An M6 screw sets the friction of a knee pivot by pressing on a stack of disc springs. A piece is wanted between the two.

Heights are from the floor of the recess that holds them all, 14 mm across and 7 mm deep:
- The springs are 12.5 mm outside and 6.2 mm inside. As set, their top is at 2.22 mm.
- The screw's low head is 10 mm across and 4 mm high. It must not stand out of the recess.
- Force: 146 N as set, rising when the screw goes 0.25 mm deeper.
- The piece centres the head in the recess and closes the gap round it against grit.
- It comes out for yearly cleaning.

Yearly need: 4,000.

Height is the tight dimension. The recess leaves 7 − 2.22 − 4 = 0.78 mm between springs and head, so the floor of the ring is 0.7 mm. That is enough because the head sits over the inner edge of the top spring, and the floor is squeezed more than bent.

Around the head the ring rises to 3.3 mm above its own underside, so its rim lies 5.52 mm above the recess's floor. Its outside is 13.8 mm and its pocket 10.4 mm, which leaves 0.1 mm to the recess and 0.2 mm to the head all round. That centres the screw and closes most of the 2 mm gap, yet the ring still lifts out. The 6.4 mm bore clears the thread.

It is turned from C45 bar in two chuckings and blackened. The outer edges have 0.3 mm chamfers, so it drops in without catching. Blackening protects only lightly against sweat, so the yearly cleaning should include a wipe of oil.

The part in CadQuery (millimetres):

```python
"""Pressure ring. z = 0 is its underside, which lies on the springs, 2.22 mm above the recess's floor; the pocket opens upward."""

import cadquery as cq

LEAD_IN = 0.3
RING_D = 13.8
RING_H = 3.3
RING_FLOOR = 0.7
RING_POCKET_D = 10.4
RING_BORE = 6.4

ring = (
    cq.Workplane("XY")
    .circle(RING_D / 2)
    .extrude(RING_H)
    .edges("%CIRCLE")
    .chamfer(LEAD_IN)
    .faces(">Z")
    .workplane(origin=(0, 0, RING_H))
    .cboreHole(RING_BORE, RING_POCKET_D, RING_H - RING_FLOOR)
)

result = ring
```
